- Keeps a robot's arm on its drive shaft and draws it against a shoulder at the arm's far side. Torque passes elsewhere.
- Datum: the shaft's axis, at the arm's flat outer face.
- The arm is 40 mm high here, with a 12 mm bore that a 0.5 mm chamfer opens to 13 mm at the outer face. It has four M3 threads on a 10.5 mm radius, at 45 degrees to its length.
- The shaft ends 0.5 mm behind that face and has an M4 thread in its end.
- Screw heads are 5.5 mm across for M3 and 7 mm for M4.
- Loads: 40 N along the shaft from the leaning forearms, and up to 1 kN of tension in the M4 screw.
- Three a year, in a dry room, in plain sight.

The shaft stops short of the arm's face, so a disc laid over both touches only the arm. Tightening the M4 screw then pulls the arm home against its shoulder instead of clamping the disc to the shaft. The 40 N from the forearms is small beside that pull.

The disc has to bridge the bore's 13 mm mouth under the screw's head. With 1 kN, a lever of 3 mm and 22 mm of edge round the head, a thickness of 5 mm sees about 33 MPa. Free-cutting steel takes that and turns cleanly.

The M3 heads reach out to 13.25 mm, so a diameter of 28 mm seats them fully inside a 0.3 mm chamfer. The part is turned, parted off and faced on the back. The middle hole is 4.5 mm and the four outer ones 3.4 mm. Blackening protects it indoors.

CAD program (build123d, mm):

```python
"""Hub cap. Screwed to the arm and to the end of the output shaft, it pulls the arm, and the thin sensor flag behind it, against the shaft's shoulder."""

from math import cos, radians, sin
from build123d import *

CLEAR = {3: 3.4, 4: 4.5, 5: 5.5, 6: 6.6}
HUB_D, HUB_T = 28, 5
HUB_SCREWS = [(10.5 * cos(radians(a)), 10.5 * sin(radians(a))) for a in (45, 135, 225, 315)]
UP = (Align.CENTER, Align.CENTER, Align.MIN)

with BuildPart() as cap:
    Cylinder(HUB_D / 2, HUB_T, align=UP)
    chamfer(cap.edges().sort_by(Axis.Z)[-1], 0.3)
    Hole(CLEAR[4] / 2)
    with Locations(*HUB_SCREWS):
        Hole(CLEAR[3] / 2)

result = cap.part
```
